Between the water end and the oil end of a plunger pump is a chamber where leaks can be seen and seals reached. It has one window on top and one underneath, each 54 x 224 mm, and this cover closes them. Round each window is a flat recess of 76 x 292 mm with 21 mm corners and a 0.5 mm gasket; two M6 threads lie on the long centreline, 126 mm either side of the middle. The chamber is at air pressure and holds only drips. The lower cover must also take a G1/2 drain pipe at its centre. Each year 400 plain covers and 400 with the drain are needed.

With no pressure to hold, the cover can be a thin plate with two screws. One aluminium A356 casting serves both windows: it has a drain boss at the centre, 14 mm high and 32 mm across, which is tapped G1/2 only for the lower one. One pattern then makes all 800.

The plate is 74 x 290 mm and 6 mm thick, 1 mm clear of the recess all round. That leaves a 10 mm sealing land along the sides and 33 mm at the ends, where the screws are. They are countersunk M6. The edges have 3 degrees of draft, and the joint is faced flat after casting. Three teardrop swellings stand on the outside.

The model, in OpenSCAD:

```openscad
// Inspection cover.

$fn = 96;
eps = 0.01;

CLEARANCE = 6.6; // M6
DRAFT = 2;
PITCH = 90;
CYLINDERS = [-PITCH, 0, PITCH];
LID_SIZE = [74, 290];
LID_R = 20;
LID_T = 6;
LID_DRAFT = 3;
LID_SCREW = 126;
LID_SINK = 13.6;
DRAIN_R = 16;
DRAIN_H = 14;

LID_SCREWS = [[0, -LID_SCREW], [0, LID_SCREW]];

function slope(height, angle = DRAFT) = height * tan(angle);

// A drafted boss that hangs from its top face at z = 0.
module boss(r, height, edge, draft = DRAFT) {
    // centre of the edge fillet, tangent to the top and the drafted side
    x = r - edge * (1 - sin(draft)) / cos(draft);
    steps = $fn / 4;
    rotate_extrude()
        polygon(concat(
            [[0, -height], [r + slope(height, draft), -height]],
            [for (i = [0 : steps])
                let (a = draft + (90 - draft) * i / steps)
                [x + edge * cos(a), edge * (sin(a) - 1)]],
            [[0, 0]]
        ));
}

// Half of a teardrop on z = 0, its tip toward -x.
module drop(r, length, tip = 2) {
    rotate([90, 0, 90])
        rotate_extrude(angle = 180)
            intersection() {
                hull() {
                    circle(r);
                    translate([0, -length]) circle(tip);
                }
                translate([0, -length - tip])
                    square([r, length + tip + r]);
            }
}

// A drafted plate with rounded corners and a filleted top edge.
module plate() {
    height = LID_T + 2;
    hull()
        for (x = [-1, 1], y = [-1, 1])
            translate([x * (LID_SIZE[0] / 2 - LID_R),
                       y * (LID_SIZE[1] / 2 - LID_R),
                       LID_T])
                boss(LID_R - slope(height, LID_DRAFT), height, 2, LID_DRAFT);
}

// A countersunk screw hole, its head flush with z = LID_T.
module screw_hole() {
    translate([0, 0, -eps])
        cylinder(h = LID_T + 2 * eps, d = CLEARANCE);
    translate([0, 0, LID_T - LID_SINK / 2])
        cylinder(h = LID_SINK / 2 + eps, r1 = 0, r2 = LID_SINK / 2 + eps);
}

difference() {
    union() {
        plate();
        for (i = [0, 2])
            translate([12, CYLINDERS[i], LID_T - 3]) drop(14, 44);
        translate([16, 0, 0]) drop(13, 48);
        // tapped in the lower cover only
        translate([0, 0, DRAIN_H]) boss(DRAIN_R, DRAIN_H - 2, 1);
    }

    // flat underside at z = 0
    translate([-50, -160, -10]) cube([100, 320, 10]);

    for (p = LID_SCREWS)
        translate(p) screw_hole();
}
```
